This block houses the spool that switches air at 5 to 8 bar to an actuator. Datum: the middle of the actuator's flat pad. The pad's ports lie 12 mm left and right, each with a 16 x 2 mm O-ring; four M5 threads sit 12 mm to each side, 16 up and down. The 11.8 mm spool runs left to right, 14 mm out and 2 mm up. At rest its six 1.5 mm O-rings stand 30, 15 and 10 mm right and 5, 10 and 25 mm left; it shifts 5 mm left. End pieces with flat faces join 33 mm left and right, by M3 screws 6.5 out, 14.5 up and 21.5 out, 14.5 down. O-rings seal them: 13 x 1.5 mm round the spool on the left, 3.5 x 1 mm on the right round the pilot feed, 14 out and 13 down. Supply (G1/4) and two exhausts (G1/8) enter from below. Make 6,000 a year.

Most of this part is holes that meet inside it, so I saw 28 x 40 mm 6061 bar, mill it to 66 mm, drill and ream it, and anodise it against wear and water.

The spool's bore is 12 mm. Five ring chambers at 10 mm pitch serve exhaust, port, supply, port and exhaust, so a 5 mm shift moves each of the four inner seals from a land into a chamber or back. Each chamber is only 1 mm deep, which keeps the O-rings in their grooves, and 1.7 mm ramps lead them back onto 3 mm lands.

The pilot feed is a 3 mm hole drilled at a slant from the right end into the supply port. It passes the exhaust port with more than 1 mm of wall and needs no cross-hole and no plug.

Recesses 1.5 mm deep squeeze the 2 mm port seals by a quarter. Two screws on a diagonal hold the block, with their heads sunk.

The model, in OpenSCAD:

```openscad
// Solenoid body.

$fn = 96;
eps = 0.01;

X = [1, 0, 0];
Y = [0, 1, 0];
Z = [0, 0, 1];
SIDES = [1, -1];

// NAMUR pad, 24 x 32
NAMUR_X = 12;
NAMUR_Z = 16;

// G1/4, G1/8
G14 = 13.16;
G14_PITCH = 1.337;
G14_DEPTH = 12.5;
G18 = 9.73;
G18_PITCH = 0.907;

DRILL_POINT = 140;  // carbide drill
TWIST_POINT = 118;  // jig drill
FLAT = 180;

BLOCK_END = 33;
BLOCK_T = 28;
BLOCK_H = 40;
MID_Y = -BLOCK_T / 2;
SPOOL_Z = 2;
SPOOL_BORE = 12;
CHAMBER_PITCH = 10;
FEED_Z = -13;
LAND_LEAD = 1.7;

// Grooves: root diameter, middle, width
// exhaust, B, supply, A, exhaust; too shallow for an O-ring to leave its groove
CHAMBERS = [for (k = [2, 1, 0, -1, -2]) [14, k * CHAMBER_PITCH, 3.6]];

// Holes: at, way, d, depth, pitch, end angle
REAR_RECESS = [[[-BLOCK_END, MID_Y, SPOOL_Z]], X, 16, 1.15, 0, FLAT];
END_SCREWS = [for (s = SIDES) [MID_Y + s * 7.5, s * 14.5]];
END_THREADS = [for (s = SIDES)
    [[for (p = END_SCREWS) [s * BLOCK_END, p[0], p[1]]], -s * X, 3, 7, 0.5, DRILL_POINT]];
BLOCK_HOLES = [[for (s = SIDES) [-s * NAMUR_X, -BLOCK_T, s * NAMUR_Z]], Y, 5.5, BLOCK_T + eps, 0, FLAT];
BLOCK_SINKS = [BLOCK_HOLES[0], Y, 10, 5.5, 0, FLAT];
PORT_RECESSES = [[for (s = SIDES) [s * NAMUR_X, 0, 0]], -Y, 20, 1.5, 0, FLAT];
WORK_WAYS = [[for (s = SIDES) [s * CHAMBER_PITCH, 0, SPOOL_Z]], -Y, 5, 9, 0, DRILL_POINT];
SUPPLY_PORT = [[[0, MID_Y, -BLOCK_H / 2]], Z, G14, G14_DEPTH, G14_PITCH, FLAT];
EXHAUST_PORTS = [[for (s = SIDES) [s * 21.5, MID_Y + 6, -BLOCK_H / 2]], Z, G18, 8.5, G18_PITCH, FLAT];
EXHAUST_WAYS = [[for (s = SIDES) [s * 2 * CHAMBER_PITCH, MID_Y + 4.5, -BLOCK_H / 2]],
    Z, 4.5, BLOCK_H / 2 + SPOOL_Z - 1, 0, DRILL_POINT];
SUPPLY_WAY = [SUPPLY_PORT[0], Z, 5, BLOCK_H / 2, 0, DRILL_POINT];
// slants past the exhaust port into the supply port
FEED_WAY = [[[BLOCK_END, MID_Y, FEED_Z]], [-BLOCK_END, -5, 6], 3, BLOCK_END - 1, 0, TWIST_POINT];
FEED_RECESS = [FEED_WAY[0], -X, 5.5, 0.8, 0, FLAT];


// Stands the z axis of its children along x.
module across(x, y = 0, z = 0) {
    translate([x, y, z]) rotate([90, 0, 90]) children();
}

// Turns the z axis of its children to a direction.
module along(way) {
    rotate([0, acos(way[2] / norm(way)), atan2(way[1], way[0])]) children();
}

// Diameter and depth of the drilled hole.
function tap_drill(d, depth, pitch) = [round((d - pitch) * 20) / 20, depth + 1.6 * pitch];

module drilled(holes) {
    r = holes[2] / 2;
    depth = holes[3];
    pitch = holes[4];
    drill = tap_drill(holes[2], depth, pitch);
    drill_r = drill[0] / 2;
    point = drill_r * tan(90 - holes[5] / 2);
    wall = concat(
        [[r, -eps], [r, depth]],
        pitch > 0 ? [[drill_r, depth], [drill_r, drill[1]]] : []
    );
    for (at = holes[0])
        translate(at) along(holes[1])
            rotate_extrude()
                polygon(concat([[0, -eps]], wall, [[0, drill[1] + point]]));
}

module block() {
    across(0, MID_Y)
        linear_extrude(2 * BLOCK_END, center = true)
            offset(r = 1) offset(delta = -1)
                square([BLOCK_T, BLOCK_H], center = true);
}

// The bore with its chambers and the lead-in at the right end.
module spool_bore() {
    r = SPOOL_BORE / 2;
    lead_r = r + 0.5;
    grooves = [for (c = CHAMBERS) each [
        [r, c[1] + c[2] / 2 + LAND_LEAD],
        [c[0] / 2, c[1] + c[2] / 2],
        [c[0] / 2, c[1] - c[2] / 2],
        [r, c[1] - c[2] / 2 - LAND_LEAD]
    ]];
    across(0, MID_Y, SPOOL_Z)
        rotate_extrude()
            polygon(concat(
                [
                    [0, BLOCK_END + eps],
                    [lead_r, BLOCK_END + eps],
                    [lead_r, BLOCK_END],
                    [r, BLOCK_END - (lead_r - r) / tan(30)]
                ],
                grooves,
                [[r, -BLOCK_END - eps], [0, -BLOCK_END - eps]]
            ));
}

difference() {
    block();
    spool_bore();
    for (holes = END_THREADS) drilled(holes);
    drilled(BLOCK_HOLES);
    drilled(BLOCK_SINKS);
    drilled(PORT_RECESSES);
    drilled(WORK_WAYS);
    drilled(SUPPLY_PORT);
    drilled(EXHAUST_PORTS);
    drilled(EXHAUST_WAYS);
    drilled(SUPPLY_WAY);
    drilled(FEED_WAY);
    drilled(FEED_RECESS);
    drilled(REAR_RECESS);
}
```
